In a robot's hollow arm, vacuum at -80 kPa comes along a tube and must go down into a channel in the arm's floor. Design the piece that joins them.

Datum: the floor's top face; x counts from the elbow axis toward the shoulder.
- Channel port: x = 32.5 on the centreline, in a recess 8.2 wide and 0.7 deep. An O-ring 3 x 1.5 seals there.
- Threads in the floor: M3 at (31.5, ±12) and (43.5, ±10).
- Tube: on the centreline, 16.5 up, on a barb with an M3 stud 3.5 long and a 0.4 washer. The barb seats at x = 38, facing the shoulder.
- Belt runs pass at y = ±18 and beyond; a pulley turns within 24 of the elbow axis. The roof is 19.9 up.

Only the tube and the O-ring load it. 200 robots a year, one each.

The piece is a low foot with a narrow tower, milled from 6061 plate, sealing face first, and anodised.

The foot, 20 x 32 x 3.3 mm, takes four countersunk M3 screws; two of them flank the port and press its O-ring evenly. At ±16 mm it fits between the belt's runs, and its end at x = 27.5 clears the pulley.

The tower is 10 mm wide and 19 mm high, 0.9 mm under the roof. A 3 mm bore rises from the port and meets the barb's M3 thread at 16.5 mm. The thread is 3.6 mm deep, and its core drill opens into the bore.

The O-ring's seat is 6 mm across and 0.55 mm deep. With the floor's 0.7 mm recess that leaves 1.25 mm for the 1.5 mm cord, a squeeze of 17%, while metal bears on metal round it.

The model, in FreeCAD:

```python
"""Elbow vacuum block."""

import FreeCAD as App
import Part
from FreeCAD import Vector

PITCH = {2.5: 0.45, 3: 0.5, 4: 0.7, 5: 0.8, 6: 1.0, 8: 1.25}
CLEAR = {2.5: 2.9, 3: 3.4, 4: 4.5, 5: 5.5, 6: 6.6, 8: 9}
SINK = 2.24  # head of ISO 10642, in diameters
ARM_Z = 615
ARM_FLOOR_T = 7
ARM_DECK = ARM_Z + ARM_FLOOR_T
ARM_BLOCK_HOLES = ((-31.5, -12), (-31.5, 12), (-43.5, -10), (-43.5, 10))  # from the elbow axis; minus is toward the shoulder
POST_SINK = 0.6
PORT_X = -32.5
BLOCK_FACE = -38
ARM_TUBE_Z = 638.5
RING_SEAT_D = 6
RING_SEAT_H = 1.15
POST_BORE = 3
BLOCK_FOOT_L = 20
BLOCK_FOOT_W = 32
BLOCK_FOOT_T = 3.3
TOWER_W = 10
DOWN = Vector(0, 0, -1)
RIGHT = Vector(1, 0, 0)


def level(points, z):
    """Places in plan, at a height."""
    return [Vector(x, y, z) for x, y in points]


def drill(points, way, d, depth):
    return [Part.makeCylinder(d / 2, depth, p, way) for p in points]


def tap(points, way, m, depth):
    """A blind thread; the core drill goes three pitches further."""
    return drill(points, way, m, depth) + drill(points, way, m - PITCH[m], depth + 3 * PITCH[m])


def countersink(points, way, m, depth):
    """For ISO 10642 heads."""
    heads = [Part.makeCone(SINK * m / 2, m / 2, (SINK - 1) * m / 2, p, way) for p in points]
    return drill(points, way, CLEAR[m], depth) + heads


def vacuum_block(holes, foot, port):
    """Leads the tube's vacuum down into the floor; x counts from the elbow axis away from the shoulder, so the brief's x is negative here"""
    right = PORT_X + TOWER_W / 2
    block = Part.makeBox(BLOCK_FOOT_L, BLOCK_FOOT_W, foot,
                         Vector(right - BLOCK_FOOT_L, -BLOCK_FOOT_W / 2, 0))
    corners = [e for e in block.Edges if e.BoundBox.ZLength > foot / 2]
    block = block.makeFillet(3, corners)
    tower = Part.makeBox(right - BLOCK_FACE, TOWER_W, port + 2.5 - foot,
                         Vector(BLOCK_FACE, -TOWER_W / 2, foot))
    block = block.fuse(tower).removeSplitter()

    cuts = countersink(level(holes, foot), DOWN, 3, foot)
    cuts.append(Part.makeCylinder(RING_SEAT_D / 2, RING_SEAT_H - POST_SINK, Vector(PORT_X, 0, 0)))
    cuts.append(Part.makeCylinder(POST_BORE / 2, port + 0.5, Vector(PORT_X, 0, 0)))
    cuts += tap([Vector(BLOCK_FACE, 0, port)], RIGHT, 3, 3.6)
    for tool in cuts:
        block = block.cut(tool)
    return block.removeSplitter()


result = vacuum_block(ARM_BLOCK_HOLES, BLOCK_FOOT_T, ARM_TUBE_Z - ARM_DECK)
Part.show(result)
```
